The solenoid of a small pinch valve needs its upper pole. It closes the magnetic circuit between the steel shell and the moving plunger, and it guides that plunger.

Heights are from the shoulder inside the shell. Above the shoulder the shell is bored 29 mm, 3 mm deep; below, the bore is 28 and full of coil. The plunger is steel, 12 mm across, with its edges broken by 0.5. Its top moves between 8 and 6 mm above the shoulder, once or twice for every test tube filled.

A plastic cap sits on the shell's rim at 3 mm. Its underside has a pocket 16 mm across and 5 deep, and it must stay on by your part alone. The magnet pulls with some 30 N when shut. Splashes of buffer are possible. One per machine, 600 machines a year.

The part carries flux, so it is soft free-cutting steel, turned, with nickel against splashes.

The 3 mm rim fills the shell's recess flush. Past the bore's 0.4 mm lead-in it offers the plunger π x 12.2 x 2.6 = 100 mm², against the plunger's own 113 mm². The neck's bore adds π x 12.2 x 2.5 = 96 mm² even when the valve is shut, so the pole does not throttle the flux. The rim is 28.95 mm across, which leaves a film's thickness for retaining compound.

A neck of 16 mm rises 5 mm from the rim, into the cap's pocket. It is knurled to a slight interference and holds the cap with no screw. The neck also lengthens the guide: less the lead-in and the plunger's broken edge, 7.1 mm of bore hold the plunger when the valve is open, and 5.1 mm when it is shut.

The bore is reamed to 12.2. A gap of 0.1 mm all round lets the plunger run free and costs little pull. Rim, neck and bore are cut in one chucking, so they are concentric.

The part in FreeCAD (millimetres):

```python
"""Valve pole. Closes the magnetic circuit and guides the plunger. The rim has play for retaining compound, and the neck is knurled for the cap."""

import FreeCAD as App
import Part
from FreeCAD import Vector

LEAD_IN = 0.4
SLIP = 0.1
POLE_D = 29
POLE_T = 3
POLE_NECK = (16, 5)
PLUNGER_D = 12


def turned(points):
    """The solid of a half section of (radius, z) points."""
    section = [Vector(x, 0, z) for x, z in points]
    face = Part.Face(Part.makePolygon(section + section[:1]))
    return face.revolve(Vector(0, 0, 0), Vector(0, 0, 1), 360)


def pole_outline():
    r, neck, top = POLE_D / 2 - 0.025, POLE_NECK[0] / 2 + 0.04, POLE_T + POLE_NECK[1]
    return [(r - 0.4, 0), (r, 0.4), (r, POLE_T), (neck, POLE_T), (neck, top - 0.8), (neck - 0.4, top)]


r, top = PLUNGER_D / 2 + SLIP, POLE_T + POLE_NECK[1]

result = turned([(r, LEAD_IN), (r + LEAD_IN, 0), *pole_outline(), (r, top)])
Part.show(result)
```
